Two hoses of 11 mm climb behind the right mast rail of a reach truck, next to a lift cylinder, and at about 2.5 m height they need a guard that keeps them in place and keeps other things off them. Measured from the rail's outer flank inwards and from its rear edge backwards, the hoses are centred 8 and 21 mm in, and the 57 mm cylinder 72 mm in, all of them 55 mm back. Rungs of a moving frame travel past from 132 mm in, their rear faces 74 mm back. The rail offers two M8 threads in its flank, 28 mm apart in height and 35 mm ahead of the rear edge. Someone may pull on the free end with 200 N. It works indoors, and 200 are needed a year.

A single bent strip can hold on to the rail's flank and wrap round the back of hoses and cylinder. It runs straight back along the flank, 2.5 mm outside the nearer hose, turns in over a slanted corner, and continues across 93 mm behind the rail. There it clears the cylinder by 9.5 mm and the passing rungs by 19 mm. It ends 175 mm in.

The strip is 52 mm high, enough for the two 9 mm screw holes. A pull of 200 N at the end makes 35 N m from the corner to the screws. With 6.35 mm of thickness, and both holes taken off, the section is 228 mm³ and the stress 153 MPa, which S235 stands.

It is laser-cut and bent with an inside radius of 8 mm, then drilled and painted. A third 9 mm hole sits 20 mm from the free end.

The model, in OpenSCAD:

```openscad
/*
Hose guard. x runs outwards and y forwards: the rail's outer flank lies at x = 370 and its rear edge at y = 655.45. z runs up from the guard's lower edge.
*/

$fn = 96;
eps = 0.1;

T6 = 6.35;
MAST_X = 370;
GUARD_Z = 2494;
GUARD_H = 52;
GUARD_BOLTS = [for (j = [1, -1]) [690, 2520 + j * 28 / 2]];  // (y, z)
HOSE_GUARD = [[MAST_X, 708], [MAST_X, 585], [340, 562], [195, 562]];
BEND_R = 8;  // inside radius
HOLE_D = 9;

// The area inside the bends, run on past both ends of the sheet and set in by the bend radius.
module bend_core() {
    reach = 50;
    first = HOSE_GUARD[0] + [0, reach];
    last = HOSE_GUARD[3] - [reach, 0];
    offset(delta = -BEND_R)
        polygon([first, HOSE_GUARD[1], HOSE_GUARD[2], last, [last.x, first.y]]);
}

// Bent sheet: the inner face follows HOSE_GUARD, the metal lies outside it.
module fold() {
    low = [HOSE_GUARD[3].x, HOSE_GUARD[3].y - T6];
    high = [MAST_X + T6, HOSE_GUARD[0].y];
    linear_extrude(GUARD_H)
        intersection() {
            difference() {
                offset(r = BEND_R + T6) bend_core();
                offset(r = BEND_R) bend_core();
            }
            // The outer sides are left clear, the ends are cut square.
            translate(low - [0, 1])
                square(high - low + [1, 1]);
        }
}

// A hole through the sheet, along z from its outer face.
module drill() {
    translate([0, 0, -eps])
        cylinder(d = HOLE_D, h = T6 + 2 * eps);
}

difference() {
    fold();
    for (b = GUARD_BOLTS)
        translate([MAST_X + T6, b[0], b[1] - GUARD_Z])
            rotate([0, -90, 0])
                drill();
    translate([215, HOSE_GUARD[3].y - T6, GUARD_H / 2])
        rotate([-90, 0, 0])
            drill();
}
```
